- Job: keep a cable harness off the fast hollow shaft of a robot joint's reducer.
- Harness: fourteen lines, 29 mm across when gathered, greased, twisting up to half a turn each way.
- Depths count from the reducer's output face. A recess there is 53.1 mm across and 2 mm deep. The link bolted over it leaves a 32 mm hole.
- Below the recess the input shaft has a 36 mm bore and turns at up to 4,400/min.
- A belt pulley on that shaft narrows to 34 mm and ends at 96 mm depth. The harness must be shielded past it.
- The part turns with the output, and must stay put with the joint upright or level.
- 400 a year.

The harness and the pulley fix the tube between them: 29 mm must pass inside, and 34 mm turns outside. I make the bore 30 and the outside 33 mm. That leaves a 1.5 mm wall and 0.5 mm all round to the pulley, with 1.5 mm to the shaft.

Acetal suits it, since greased cables slide on it and it doesn't conduct. Turning from rod gives the thin wall and the collar without a mould.

The collar is 53 mm across and 2 mm thick. It fills the recess, and the link traps it there, so the sleeve needs no screws and can't creep in either position. The whole piece is 97 mm long and ends 1 mm past the pulley. Its edges have 0.3 mm chamfers, also at both mouths of the bore, where the cables bear.

The model, in build123d:

```python
"""Sleeve 32. The reducer's output face lies at z = 46, and depths from it run toward -z."""

from collections import namedtuple
from build123d import *

LEAD_IN = 0.5
PITCH = {2.5: 0.45, 3: 0.5, 4: 0.7, 5: 0.8, 6: 1, 8: 1.25, 12: 1.75}
Reducer = namedtuple("Reducer", "name size ratio od case height pilot case_pcd out out_pcd screw case_screw out_screw shaft bore stub floor grams")
SIZE_32 = Reducer("Reducer 32", 32, 80, 142, 30, 46, 110, 132, 115, 100, 5, 40, 20, 45, 36, 18, 12, 4500)
FAST_32 = SIZE_32._replace(name="Reducer J3", ratio=50)
SIZE_25 = Reducer("Reducer 25", 25, 50, 110, 22, 38, 84, 102, 90, 77, 4, 30, 16, 38, 29, 16, 10, 2100)
COLLAR = 2
COLLAR_RIM = 4
Belt = namedtuple("Belt", "pitch big small width centres plane")  # teeth of both pulleys; plane: the belt's middle, along the reducer's axis
J1_BELT = Belt(5, 44, 32, 15, 154.7, -42)
J3_BELT = Belt(5, 40, 24, 9, 209.6, -23)
J4_BELT = Belt(3, 50, 30, 9, 42.4, -33)


def half_section(points):
    """A profile (radius, z), ready to be revolved about Z."""
    return Face(Wire.make_polygon([(r, 0, z) for r, z in points]))


def stepped(outside, inside=(), edge=LEAD_IN):
    """The profile of a turned piece from rows (diameter, from z, to z), or (diameter, from z, to z, end diameter). Square outer corners get a lead-in."""
    run = lambda rows: [p for d, a, b, *cone in rows for p in ((d / 2, a), ((cone or [d])[0] / 2, b))]
    points = run(outside) + run(inside or [(0, outside[0][1], outside[-1][2])])[::-1]
    points, out = [Vector(p) for p, q in zip(points, points[1:] + points) if p != q], []
    for before, at, after in zip(points[-1:] + points, points, points[1:] + points):
        a, b = at - before, after - at
        cut = at.X > 0 and a.normalized().cross(b.normalized()).Z > 0.99 and min(a.length, b.length) > 2.4 * edge
        out += [at - a.normalized() * edge, at + b.normalized() * edge] if cut else [at]
    return [(p.X, p.Y) for p in out]


def drillings(bores):
    """The room that holes take, with thread, countersink and drill point."""
    solids = []
    for b in bores:
        r, core = b.d / 2, (b.d - PITCH[b.d]) / 2 if b.tap else b.d / 2
        mouth = [(b.sink / 2, 0), (r, r - b.sink / 2)] if b.sink else [(r, 0)]
        thread = [(r, -b.tap), (core, -b.tap)] if b.tap else []
        points = [(0, 0), *mouth, *thread, (core, -b.depth), (0, -b.depth - 0.6 * core)]
        solids.append(Solid.revolve(half_section(points), 360, Axis.Z).moved(b.at))
    return solids


def sleeve_sizes(g):
    """Outside and bore of the acetal sleeve in a reducer's hollow shaft."""
    return (g.bore - 3, g.bore - 6) if g.size > 20 else (g.bore - 1, g.bore - 3)


def sleeve_profile(g, length):
    outside, bore = sleeve_sizes(g)
    return stepped([(outside, -length, g.height - COLLAR), (g.shaft + 2 * COLLAR_RIM, g.height - COLLAR, g.height)], [(bore, -length, g.height)], 0.3)


SLEEVE_32, SLEEVE_J3, SLEEVE_25 = (sleeve_profile(g, (belt.width + 3) / 2 - belt.plane) for g, belt in ((SIZE_32, J1_BELT), (FAST_32, J3_BELT), (SIZE_25, J4_BELT)))
profile = SLEEVE_32
holes = ()

with BuildPart() as piece:
    revolve(half_section(profile), Axis.Z)
    if holes:
        add(drillings(holes), mode=Mode.SUBTRACT)

result = piece.part
```
